- Job: carries one column of a gantry robot and lets fitters level it.
- Datum: plate centre, x pointing away from the machine.
- Below: six M20 studs at x = −250, 0 and 250, y = ±170, with a nut and washer above and a nut below.
- Above: a 180 mm square tube column, wall 5 mm, welded at x = −115, y = 0. A 90 mm wide brace lands from x = 179 to 270.
- Room: x within ±315 and y within ±275, so that the floor anchors stay reachable.
- Load: 11 kN down, and 2.5 kN along y acting 2.75 m above the plate.
- The column's inside must be vented for welding.
- Hot, dusty shop floor. 80 a year.

The side force decides the thickness. It gives 2.5 kN × 2.75 m = 6.9 kN m, or 20 kN on each row of studs 340 mm apart, and the weight adds 5.5 kN to the pressed row. The studs stand 80 mm outside the column's face, so the plate bends there with 2.0 kN m. If only half its 580 mm length works, a 20 mm plate sees about 105 MPa, which S235 carries.

The plate is laser-cut to 580 × 420 mm, welded to the column and painted with it. That leaves 40 mm from the stud centres to each edge, and 20 mm outside the brace for its weld. The 24 mm stud holes give 2 mm of play all round, so the column can be shifted into line before the nuts are tightened. A 130 mm hole under the column vents the tube and stays inside its 170 mm bore.

The part in FreeCAD (millimetres):

```python
"""Foot plate."""

import FreeCAD as App
import Part
from FreeCAD import Vector

CLEAR = {5: 5.5, 6: 6.6, 8: 9, 10: 11, 12: 13.5, 16: 17.5, 20: 24}
FOOT = (580, 420, 20)
FOOT_OUT = 115
STUDS = [(x, y) for x in (-250, 0, 250) for y in (-170, 170)]
CAP_VENT = 130


def holes(shape, d, spots):
    """Holes right through."""
    box = shape.BoundBox
    tools = [
        Part.makeCylinder(d / 2, box.ZLength + 2, Vector(x, y, box.ZMin - 1))
        for x, y in spots
    ]
    return shape.cut(tools)


def plate(length, width, thickness, corner):
    box = Part.makeBox(length, width, thickness, Vector(-length / 2, -width / 2, 0))
    uprights = [e for e in box.Edges if e.BoundBox.ZLength > thickness / 2]
    return box.makeFillet(corner, uprights)


part = plate(*FOOT, corner=8)
part = holes(part, CLEAR[20], STUDS)
part = holes(part, CAP_VENT, [(-FOOT_OUT, 0)])

result = part
Part.show(result)
```
